A table's sliding top, an oak panel 900 mm wide and 20 mm thick, can overhang its frame by 730 mm. It needs two lengthwise members beneath it, 270 mm either side of centre, that stiffen the overhang and stop that end lifting. That is 600 a year.

Each runs through a notch in a 20 mm thick apron. Below the panel's underside, the notch is 29 mm wide from 8 to 15 mm, then 51 mm wide down to 27 mm, with 3.5 mm corners. A stored leaf lies 30 mm below the panel.

Along the panel, from its outer end, the apron stands at 0 to 20 mm closed and at 730 to 750 mm fully out. A cross batten begins at 905 mm. The panel's end edge is rounded to 2 mm.

The panel's seasonal swelling shifts each member about 2 mm sideways either way. In use, someone may lean with 300 N, 550 mm beyond the apron.

To hold the end down, the bar must hook under the notch's narrow part, so it is a T with its flange at the bottom.

The neck is 24 mm wide, with 2.5 mm a side in the notch for the seasonal shift. The flange is 44 x 9 mm and has 3.5 mm a side. At 25 mm deep in all, the bar has 1 mm of play upward and 2 mm below, and clears the stored leaf by 5 mm.

The low flange also does most for stiffness. Two bars raise the panel's second moment of area from 0.60 to 1.53 million mm⁴.

It is 900 mm long, from the panel's rounded edge to just short of the batten. Fully out, 152 mm still lies inside the apron.

Oak with its grain along the panel's moves with it, so it can be glued. Three countersunk 4.5 mm holes, 400 mm apart, take screws that back up the glue. The bar is sawn from moulded section.

CAD program (FreeCAD, mm):

```python
"""Guide bar, flange down. x = 0 is the middle of its length, and z = 0 the flange's underside.

The panel's underside is at z = 25, and its outer end at x = -452.
"""

import FreeCAD as App
import Part
from FreeCAD import Vector

BLOCK_SCREW_D = 4
BLOCK_CLEAR = 4.5
BAR_L, BAR_W, BAR_T, BAR_NECK, BAR_FLANGE = 900, 44, 25, 24, 9
BAR_SCREWS = (-400, 0, 400)
BAR_HALF = [(BAR_W / 2, 0), (BAR_W / 2, BAR_FLANGE), (BAR_NECK / 2, BAR_FLANGE), (BAR_NECK / 2, BAR_T)]
BAR_SECTION = BAR_HALF + [(-y, z) for y, z in BAR_HALF[::-1]]

points = [Vector(-BAR_L / 2, y, z) for y, z in BAR_SECTION]
bar = Part.Face(Part.makePolygon(points + points[:1])).extrude(Vector(BAR_L, 0, 0))

for x in BAR_SCREWS:
    bar = bar.cut(Part.makeCylinder(BLOCK_CLEAR / 2, BAR_T, Vector(x, 0, 0)))
    # 90 degree countersink, as deep to its tip as its radius
    bar = bar.cut(Part.makeCone(BLOCK_SCREW_D, 0, BLOCK_SCREW_D, Vector(x, 0, 0)))

result = bar
Part.show(result)
```
